A planetary gearbox hangs a loaded tool disc from this plate, which is screwed under the edge of a sliding saddle. From the gearbox axis, x across and y away from the saddle: the gearbox brings an 80 mm spigot 10 mm long and an 8 mm flange with four M6 clearance holes on a 100 mm circle, at 45°. The saddle's face covers y = -97 to -52, x = ±62, with M8 threads at x = ±42, y = -86.5 and -62.5, and 6 mm dowels at x = ±52, y = -74.5. An M12 × 1 sensor looks at the disc at x = 0, y = 77.5. The load is 300 N along the axis, away from the saddle, with 12 N m of tilt and up to 60 N m of torque. Build rate is 600 a year.

Position matters more than strength here: the plate sets the disc's axis on the saddle. I mill it from 6061 plate and cut seat, screw holes and dowel holes in one set-up, then anodise it.

It is 20 mm thick. The 10 mm spigot is fully seated, and M6 × 20 screws through the 8 mm flange get 12 mm of thread. At the nearer row of M8 screws the load bends it with 300 × 0.0625 + 12 = 31 N m, only 4.4 MPa on the 106 mm left between the holes. Beside the bore 44 mm remain, and 150 × 0.035 + 12 = 17 N m makes about 6 MPa.

One dowel sits in a 6 mm hole and places the plate. The other sits in a slot 7 mm long that points at the first, so it squares the plate without fighting the 104 mm pitch. If the saddle lies flat at assembly, the dowels also hold the heavy drive while the screws go in.

The outline is as wide as the saddle, 124 mm, then narrows past the sensor's thread to 44 mm at its end.

CAD program (CadQuery, mm):

```python
"""Gearbox plate. One dowel places it; the other, in a slot, squares it."""

from math import cos, radians, sin
import cadquery as cq

HOME_R = 77.5
GEARBOX_SPIGOT_D = 80
GEARBOX_BOLT_R = 50
PLATE_T, PLATE_SHOULDER, PLATE_TOP, PLATE_TOP_W, PLATE_CORNER = 20, 30, 95, 44, 6
SENSOR_D = 12
BED_H = 2
BLOCK_H = 28
SADDLE_L = 124
SADDLE_T = 45
SEAT_H = 3
PLATE_DOWEL_D = 6
PLATE_SLOT_L = 7
PLATE_SLOT_PLAY = 0.04
CLEAR = {4: 4.5, 6: 6.6, 8: 9}
AXIS_Z = 235
BASE_Z = AXIS_Z - 120
SADDLE_Z = BASE_Z - BED_H + BLOCK_H - SEAT_H


def turned(point, angle):
    c, s = cos(radians(angle)), sin(radians(angle))
    return point[0] * c - point[1] * s, point[0] * s + point[1] * c


def ring(points, count, start=0):
    return [turned(point, start + 360 * k / count) for k in range(count) for point in points]


def pairs(xs, y):
    return [(x, side * y) for x in xs for side in (-1, 1)]


def both_sides(half):
    return [(x, -y) for x, y in half] + half[::-1]


GEARBOX_AT = ring([(GEARBOX_BOLT_R, 0)], 4, 45)
SADDLE_FRONT_AT = [(x, SADDLE_T / 2 + z) for x, z in pairs((-42, 42), 12)]
PLATE_FOOT = SADDLE_Z - AXIS_Z
SADDLE_DOWEL_AT = [(x, SADDLE_T / 2) for x in (-52, 52)]
PLATE_AT, PLATE_DOWEL_AT = ([(x, PLATE_FOOT + z) for x, z in points] for points in (SADDLE_FRONT_AT, SADDLE_DOWEL_AT))
PLATE_OUTLINE = [(-y, x) for x, y in both_sides([(PLATE_FOOT, SADDLE_L / 2), (PLATE_SHOULDER, SADDLE_L / 2), (PLATE_TOP, PLATE_TOP_W / 2)])]

plate = (
    cq.Workplane("XY")
    .polyline(PLATE_OUTLINE)
    .close()
    .extrude(PLATE_T)
    .edges("|Z")
    .fillet(PLATE_CORNER)
    .faces(">Z")
    .workplane(origin=(0, 0, 0))
)
for points, d in (([(0, 0)], GEARBOX_SPIGOT_D), (GEARBOX_AT, 6), (PLATE_AT, CLEAR[8]), (PLATE_DOWEL_AT[:1], PLATE_DOWEL_D), ([(0, HOME_R)], SENSOR_D)):
    plate = plate.pushPoints(points).hole(d)
plate = (
    plate.pushPoints(PLATE_DOWEL_AT[1:])
    .slot2D(PLATE_SLOT_L, PLATE_DOWEL_D + PLATE_SLOT_PLAY)
    .cutBlind(-PLATE_T)
)

result = plate
```
